Cooling air for a robot's computer enters through slots in the lower part of its back cover. This part keeps ward dust and lint out.

Datum: the middle of the slots, on the cover's inner face.
- Six slots, each 70 mm long and 5 mm high, in two columns centred 40 mm left and right, with rows 14 mm apart.
- Two M3 posts, 4.2 mm in outside diameter and 7 mm tall, stand 88 mm left and right. A grid is screwed on their ends and keeps the part in place.
- The grid has two windows of 76 x 42 mm.
- Room between the cover's supports: 198 mm wide, and 50 mm below the datum.
- Fan: 28 m³/h at most, and weak against back pressure.
- Staff replace it by taking off the back cover, which has eight screws, and undoing the two grid screws.
- 30 a year, plus spares.

A small axial fan can't pull through a dense filter, so I use open-cell foam and a large face. The two grid windows free 6,400 mm² of it; at 28 m³/h the air passes at about 1.2 m/s, against nearly 4 m/s in the slots.

The foam is 10 mm thick, and the grid squeezes it to the posts' 7 mm. So it fills the space between cover and grid without rattling, and air can spread inside it from the narrow slots to the wider windows.

At 192 x 55 mm it reaches at least 11 mm beyond the slots on every side, so little air slips round the edge, and it still fits between the supports. Two 7.5 mm holes hang it on the posts. They are loose on purpose, so that a new piece goes on without tearing.

It is laser-cut from sheet with 5 mm corners, and spares cost no more than the first.

The part in build123d (millimetres):

```python
"""Air filter. Open-cell foam behind the inlet slots. It hangs on the grid's standoffs."""

from build123d import *

PAD_T = 10
FILTER = (192, 55)
FILTER_HOLE = 7.5
GRID_SCREWS = [(-88, 0), (88, 0)]


def rounded(size, radius):
    with BuildSketch() as outline:
        RectangleRounded(*size, radius)
    return outline.sketch


outline = rounded(FILTER, 5)
thickness = PAD_T
holes = [(GRID_SCREWS, FILTER_HOLE)]
window = None

with BuildPart() as piece:
    with BuildSketch():
        add(outline)
        if window:
            add(window, mode=Mode.SUBTRACT)
        for places, d in holes:
            with Locations(*places):
                Circle(d / 2, mode=Mode.SUBTRACT)
    extrude(amount=thickness)

result = piece.part
```
